Users of a benchtop chiller clean its air filter without tools. This is the front grille that they tip open and lift out; it also carries the filter.

Datum: middle of the front edge, on the base's upper face; y runs back, z up.

- Base, 2.5 mm thick: two slots at x ±91.8 to ±94.8, y 4.1 to 11.8. The grille rocks on its lower front edge by 12°.
- Two magnets of 15 N each, 8 mm across: x ±62, z 309, faces at y 1.
- Filter: foam, 185 × 298.5 × 12 mm, drawn out upward when the grille is tipped.
- Room: side posts at x ±95, fascia above at z 319.5 and behind at y 15, down to z 297.

About 180 m³/h of room air enters here. A 12 mm test finger must not. Expect dust, hands and 70 % ethanol. Make 2,000 a year.

Magnets are to hold it, so the grille is steel: DC01, 1 mm, turret punched, bent and powder coated.

Its sides fold back 14 mm and then inward by 7 mm. That makes two channels, 12 mm deep inside and 186 mm apart, in which the filter stands on the bottom flange and slides out upward. At 188 mm wide the grille leaves 1 mm to each post.

There is no hinge pin. Two tabs, 6 mm wide, reach 5.5 mm down, 3 mm past the base's underside. They keep the foot in place while the top tips out, and then lift free.

A notch 87 mm wide and 14 mm deep in the top edge takes the fingers. It lies between the magnets, so they still meet full sheet. Two magnets of 15 N make a pull of 30 N at most; thin, coated sheet lowers it.

Seven rows of 19 slots, 4 × 30 mm, give 155 cm²; 0.05 m³/s enters at 3.2 m/s. The 4 mm width stops the test finger. The notch lets its tip in, but the fascia's lip behind stops it at y 15.

CAD program (FreeCAD, mm):

```python
"""Grille. The origin is on the floor under the feet, 16.5 mm below the brief's datum."""

import math

import FreeCAD as App
import Part
from FreeCAD import Vector

BOTH = (-1, 1)
SKIN = 1
BASE_T = 2.5
EDGE = 0.2  # the break that brushing the blanks gives the cut edges which a hand meets
FOOT_H = 14
FLOOR = FOOT_H + BASE_T
SLOT_W, SLOT_L, SLOT_ROW = 4, 30, 36
GRILLE_VENTS = (8.3, SLOT_ROW, 19, 7)
GRILLE_VENT_Z = 158
GRILLE_HALF, GRILLE_TOP, NOTCH_W, NOTCH_H, NOTCH_R = 94, 335, 87, 14, 5
GRILLE_DEPTH = 14
GRILLE_RETURN = 7
TAB_Y = (5, 11)
TAB_H = 5.5


def block(x, y, z):
    """A box between two values on each axis; a single number is a half width."""
    x, y, z = [(-v, v) if isinstance(v, (int, float)) else sorted(v) for v in (x, y, z)]
    return Part.makeBox(x[1] - x[0], y[1] - y[0], z[1] - z[0], Vector(x[0], y[0], z[0]))


def round_uprights(box, r):
    """A box with its four upright edges rounded."""
    return box.makeFillet(r, [e for e in box.Edges if e.BoundBox.ZLength > SKIN])


def round_front(box, r):
    """A box with its lower front edge rounded."""
    low = Vector(0, box.BoundBox.YMin, box.BoundBox.ZMin)
    return box.makeFillet(r, [e for e in box.Edges if e.CenterOfMass.distanceToPoint(low) < 0.01])


def polygon(points):
    """A flat face with the given corners."""
    return Part.Face(Part.makePolygon(points + points[:1]))


def normal(face, p):
    """The outward normal of a face at a point."""
    return face.normalAt(*face.Surface.parameter(p))


def break_edges(sheet, edge, t=SKIN):
    """A chamfer, swept along each edge where a face of the sheet meets a cut side, which is t wide."""
    sides, skins, wedges = [], [], []
    for face in sheet.Faces:
        (sides if 2 * face.Area < t * face.OuterWire.Length else skins).append(face)
    for side in sides:
        for rim in side.Edges:
            for skin in skins:
                if not any(rim.isSame(e) for e in skin.Edges):
                    continue
                p, q = rim.valueAt(rim.FirstParameter), rim.valueAt(rim.LastParameter)
                a, b = [normal(face, p) * (edge / 2) for face in (side, skin)]
                wedge = polygon([p + a - b * 3, p + a + b, p + b - a * 3])
                if isinstance(rim.Curve, Part.Circle):
                    angle = math.degrees(rim.LastParameter - rim.FirstParameter)
                    wedges.append(wedge.revolve(rim.Curve.Center, rim.Curve.Axis, angle))
                else:
                    wedges.append(wedge.extrude(q - p))
    return sheet.cut(wedges)


def vents(middle, grid, edge):
    """A field of upright slots through the front sheet, their outer edges broken."""
    r = SLOT_W / 2
    z = SLOT_L / 2 - r
    wall = [(r, edge + 2 * SKIN), (r, edge), (r + SKIN, edge - SKIN)]
    right = [Vector(u, v, z) for u, v in wall]
    left = [Vector(-u, v, z) for u, v in reversed(wall)]
    half = polygon([Vector(0, wall[0][1], z)] + right + [Vector(0, wall[-1][1], z)])
    top = half.revolve(Vector(0, 0, z), Vector(0, -1, 0), 180)
    bottom = top.rotated(Vector(0, 0, 0), Vector(0, 1, 0), 180)
    slot = polygon(right + left).extrude(Vector(0, 0, -2 * z)).fuse([top, bottom])
    dx, dz, nx, nz = grid
    return [
        slot.translated(Vector(middle[0] + (i - (nx - 1) / 2) * dx, 0, middle[1] + (j - (nz - 1) / 2) * dz))
        for i in range(nx)
        for j in range(nz)
    ]


x, d = GRILLE_HALF, GRILLE_DEPTH

# front, sides and returns
height = (FLOOR + 2 * SKIN, GRILLE_TOP)
grille = round_uprights(block(x, (0, d), height), 2 * SKIN)
grille = grille.cut(round_uprights(block(x - SKIN, (SKIN, d - SKIN), height), SKIN))
grille = grille.cut(block(x - GRILLE_RETURN, (d / 2, d), height))

# floor, bent back from the front
floor = round_front(block(x - 2 * SKIN, (0, d - 3), (FLOOR, FLOOR + 5)), 2 * SKIN)
floor = floor.cut(round_front(block(x - 2 * SKIN, (SKIN, d - 3), (FLOOR + SKIN, FLOOR + 5)), SKIN))

tabs = [block((s * x, s * (x - SKIN)), TAB_Y, (FLOOR - TAB_H, FLOOR + 5)) for s in BOTH]
grille = grille.fuse([floor] + tabs).removeSplitter()

notch = block(NOTCH_W / 2, (0, SKIN), (GRILLE_TOP - NOTCH_H, GRILLE_TOP + NOTCH_H))
notch = notch.makeFillet(NOTCH_R, [e for e in notch.Edges if e.BoundBox.YLength > SKIN / 2])
grille = grille.cut(notch)

grille = break_edges(grille, EDGE)
grille = grille.cut(vents((0, GRILLE_VENT_Z), GRILLE_VENTS, EDGE))

result = grille
Part.show(result)
```
